- Carries the encoder's magnet on the rear end of a servo motor's shaft.
- Datum: the end face of the shaft's stub, on the axis.
- Stub: 11.97 mm across, 7.5 long.
- Magnet: a disc 8 across and 3 thick, magnetised across its diameter. Its outer face must lie 5 mm behind the datum, with 3 mm left to the circuit board that reads it.
- The stub passes through a hole of 20 mm in the end wall, between 6 and 1.5 mm in front of the datum.
- Steel must not short the magnet's field.
- 3,000 rpm, hardly any torque, inside a closed and warm motor.
- The magnet is turned to its zero position after assembly.
- 2,000 a year.

Brass leaves the field alone, and C360 turns cleanly, so the part comes off the lathe complete.

It is a sleeve 16 across and 11 long. That leaves 2 mm all round in the end wall's hole. The front bore is 12 by 6 deep and slides over the stub with 0.03 of play, enough for a film of glue. The stub's end meets the bottom of the bore, which sets the magnet's distance without a gauge.

The magnet sits in a pocket 8.05 across and 3 deep, flush with the rear face, so its face lies 11 − 6 = 5 mm behind the stub. The 2 mm web between keeps the steel shaft away from it.

A 5 mm hole through the web lets air out as the holder goes on. Glue suits both joints, since each can still be turned before it sets.

CAD program (build123d, mm):

```python
"""Magnet holder.

z = 0 is the sleeve's front face and z points to the rear; the datum, the end face of the stub, lies at z = 6.
"""

from math import dist
from build123d import *

STUB_D = 12
HOLDER_D = 16
HOLDER_BORE_L = 6
HOLDER_L = 11
TARGET_D = 8
TARGET_T = 3


def plain(d, length, chamfer=0.3):
    return [(d, 0, chamfer), (d, length, chamfer)] if d else [(0, 0), (0, length)]


HOLDER = (plain(HOLDER_D, HOLDER_L),
          [(STUB_D, 0, 0.3), (STUB_D, HOLDER_BORE_L), (5, HOLDER_BORE_L), (5, HOLDER_L - TARGET_T), (TARGET_D + 0.05, HOLDER_L - TARGET_T), (TARGET_D + 0.05, HOLDER_L, 0.3)])


def chamfered(points):
    """The corners of an outline with its chamfers cut, as (diameter, z)."""
    corners = []
    for k, (d, z, *size) in enumerate(points):
        if not size:
            corners.append((d, z))
            continue
        for other in (points[k - 1], points[(k + 1) % len(points)]):
            share = size[0] / dist((d / 2, z), (other[0] / 2, other[1]))
            corners.append((d + (other[0] - d) * share, z + (other[1] - z) * share))
    return corners


def half_section(outside, inside=()):
    with BuildSketch(Plane.XZ) as sketch:
        with BuildLine():
            Polyline(*[(d / 2, z) for d, z in chamfered([*outside, *reversed(inside)])], close=True)
        make_face()
    return sketch.sketch


outline = HOLDER

with BuildPart() as piece:
    revolve(half_section(*outline), Axis.Z)

result = piece.part
```
